This panel is the rear face of a delivery robot's electronics shelf. Everything that people plug in or press at the rear sits here, and so do the contacts for the charging dock.

Heights are from the shelf's top, widths from the robot's middle:
- The rear cover has a window 320 x 82 mm, centred 48 mm up, 3.8 mm outside the panel's outer face. The panel must close it.
- Dock contact block: centred 35 mm up. Its 78 x 46 mm nose passes through from inside; M4 screws 47 mm either side.
- M22 barrels with 26 mm bezels: power button, brake release, payload socket.
- M16 barrels: charging socket, dock receiver in the middle, and two ultrasonic sensors far apart.
- Warm air from the shelf must get out.
- Shelf threads: M4 at 62 and 160 mm either side, 14 mm inside the panel's face.
- Free room: 185 mm either side, 115 mm high. The shelf's turned-up sides stand 12 mm high and leave a flat of 172 mm either side for a foot.
- A plug or thumb pushes with up to 100 N.

One bend in 2 mm DC01 makes a face 340 mm wide and 93 mm high, with a 22 mm foot that screws to the shelf. The face laps the cover's window by 10 mm at each side, 7 mm below and 4 mm above, so no gap shows within 45° of square on.

The dock fixes the contact block in the middle of the lower row. Its opening is 79 x 47 mm, half a millimetre clear all round. The buttons go to one side and the sockets to the other, at 85 and 135 mm. The 50 mm pitch leaves 24 mm between bezels for fingers. The sensors sit 40 mm higher, with the ultrasonic pair at 135 mm either side, and four vent slots fill the space between them and the receiver.

A 100 N push on the lower row acts about 35 mm above the bend. That is 3.5 N m. From the outermost button, 35 mm from the panel's end, it spreads over only about 80 mm of the bend. On an 80 x 2 mm section that makes 66 MPa, under half of DC01's yield of at least 140 MPa, so the face needs no side flanges.

The model, in build123d:

```python
"""Service panel. x runs to the robot's left, y rearward from the drive axle, z up from the floor. The shelf's top is at z = 253, the panel's outer face at y = 330."""

from build123d import *

def both(*points):
    """Each place and its twin on the other side of x = 0."""
    return [(side * x, y) for x, y in points for side in (1, -1)]


CLEAR = {3: 3.4, 4: 4.5, 6: 6.6, 8: 8.4}  # clearance holes
WIDE = {4: 5.5, 6: 7.5}  # clearance holes across bends and welds
BASE_Z = 127
BASE_T = 3
SPACER = 30
FLOOR_Z = BASE_Z + BASE_T
HANGER_Z = 36
HANGER_H = BASE_Z - HANGER_Z
BRIDGE_Z = FLOOR_Z + HANGER_H
SHELF_Z = BRIDGE_Z + SPACER
SHELF_T = 2
SHELF_TOP = SHELF_Z + SHELF_T
PANEL_Y, PANEL_T, PANEL_HALF, PANEL_TOP, PANEL_FIX = 330, 2, 170, 346, both((62, 316), (160, 316))
PANEL_ROWS = (288, 328)
VENT = (56, 4)
VENT_PITCH = (70, 12)
RELEASE_AT, SWITCH_AT, SOCKET_AT, OUTLET_AT = ((x, PANEL_ROWS[0]) for x in (135, 85, -85, -135))
INFRARED_AT, SONARS = (0, PANEL_ROWS[1]), both((135, PANEL_ROWS[1]))
BARREL = 16
SWITCH_BARREL = 22
CONTACT = (70, 14, 3)
BLOCK = (108, 52, 4)
BLOCK_Z = PANEL_ROWS[0]
BLOCK_FIX = 47
CUT = Mode.SUBTRACT


def folded(plane, line, t, r=None):
    """The section of a sheet that lies to the left of line, bent with the inside radius r."""
    r = r or t
    near = [Vector(p) for p in line]
    ways = [(b - a).normalized() for a, b in zip(near, near[1:])]
    lefts = [Vector(-w.Y, w.X) for w in ways]
    far = [p + (a + b) * (t / (1 + a.dot(b))) for p, a, b in zip(near, lefts[:1] + lefts, lefts + lefts[-1:])]
    outside = [a.cross(b).Z > 0 for a, b in zip(ways, ways[1:])]
    with BuildSketch(plane) as sketch:
        with BuildLine():
            FilletPolyline(near, radius=[r + t if out else r for out in outside])
            FilletPolyline(far, radius=[r if out else r + t for out in outside])
            Line(near[0], far[0])
            Line(near[-1], far[-1])
        make_face()
    return sketch.sketch


with BuildPart() as p:
    extrude(folded(Plane.YZ, [(PANEL_Y - 22, SHELF_TOP), (PANEL_Y, SHELF_TOP), (PANEL_Y, PANEL_TOP)], PANEL_T), PANEL_HALF, both=True)
    with BuildSketch(Plane.XZ.offset(-PANEL_Y)):
        with Locations(SOCKET_AT, INFRARED_AT, *SONARS):
            Circle((BARREL + 0.3) / 2)
        with Locations(SWITCH_AT, OUTLET_AT, RELEASE_AT):
            Circle((SWITCH_BARREL + 0.3) / 2)
        with Locations(both((VENT_PITCH[0], PANEL_ROWS[1]))), GridLocations(*VENT_PITCH, 1, 2):
            SlotOverall(*VENT)
        with Locations((0, BLOCK_Z)):
            RectangleRounded(CONTACT[0] + 9, BLOCK[1] - 5, 3)
        with Locations(both((BLOCK_FIX, BLOCK_Z))):
            Circle(CLEAR[4] / 2)
    extrude(amount=PANEL_T, mode=CUT)
    with Locations([(x, y, SHELF_TOP) for x, y in PANEL_FIX]):
        Hole(WIDE[4] / 2, 2 * PANEL_T)

result = p.part
```
